- Carries the worm that turns a robot leg about its upright axis, and joins it to a gearmotor.
- Datum: middle of the worm, on its axis; positive toward the motor.
- Worm: bored 8 mm, 46 mm long, with a 3 mm cross hole at +18.5 mm.
- Two angular-contact bearings, 8 × 22 × 7 mm, from 27 to 34 mm on each side. Their outer rings rest against lips on the inner side, so the inner rings must be drawn toward each other and stay set.
- Coupling: bore 6 mm, from +35.5 to +43 mm, with an M3 set screw at +39.25 mm.
- The shaft goes in from the motor end, through bearings and worm.
- Loads: thrust 978 N either way; torque 1.4 N m.
- Annual need: two.

The shaft must slide through two bearings and a worm from one side, so every diameter steps down away from a single collar. It is turned from 42CrMo4 and ground to 7.99 mm from −33 to +34 mm.

The collar, 12 mm across and 1.5 mm thick, stops against the motor-side inner ring. At the far end an M6 thread takes a washer and a self-locking nut, which draws the rings together and sets the bearings. Thrust one way goes through that thread, 978 / 20.1 = 49 MPa. The other way it shears the collar at 978 / 37.7 = 26 MPa.

A 3 mm cross hole at 18.5 mm pins the worm. The 5.98 mm stub fills the coupling's bore over its 7.5 mm length, and a milled flat gives its set screw a seat.

CAD program (CadQuery, mm):

```python
"""Worm shaft. The worm's middle is at the origin. The nut on its M6 tip draws the two angular-contact bearings to its collar; the stub takes the coupling."""

import cadquery as cq

PRESS, SLIP, LEAD_IN = 0.02, 0.04, 0.5  # on diameter, off the shaft; chamfer
BEARINGS = {"7905": (25, 42, 9, 31, 0, 0), "708": (8, 22, 7, 12.4, 0, 0), "6902": (15, 28, 7, 19.2, 0, 0),
            "F6902": (15, 28, 7, 19.2, 30.5, 1.5), "F6900": (10, 22, 6, 14.2, 25, 1.5)}
WORM_SPAN = 48
WORM_ARM_T = 10
WORM_PIN_X = 18.5
WORM_THREAD = 15
WORM_TIP = 1 - WORM_SPAN / 2 - WORM_ARM_T - WORM_THREAD
COUPLING_HUB = 7.5
COUPLING_X = 35.5

d, reach, stub, end = BEARINGS["708"][0] - PRESS / 2, WORM_SPAN / 2 + WORM_ARM_T, 6 - SLIP / 2, COUPLING_X + COUPLING_HUB

shaft = (
    cq.Workplane("XZ")
    .polyline([
        (0, WORM_TIP),
        (6 / 2 - 0.6, WORM_TIP),
        (6 / 2, WORM_TIP + 0.6),
        (6 / 2, 1 - reach),
        (d / 2 - LEAD_IN, 1 - reach),
        (d / 2, 1 - reach + LEAD_IN),
        (d / 2, reach),
        (12 / 2, reach),
        (12 / 2, COUPLING_X),
        (stub / 2, COUPLING_X),
        (stub / 2, end - LEAD_IN),
        (stub / 2 - LEAD_IN, end),
        (0, end),
    ])
    .close()
    .revolve(360, (0, 0, 0), (0, 1, 0))
)

flat = (
    cq.Workplane("XY", origin=(stub / 2, 0, COUPLING_X + 1))
    .rect(1, stub)
    .extrude(COUPLING_HUB)
)
pin = cq.Workplane("YZ", origin=(0, 0, WORM_PIN_X)).circle(3 / 2).extrude(d, both=True)

result = shaft.cut(flat).cut(pin)
```
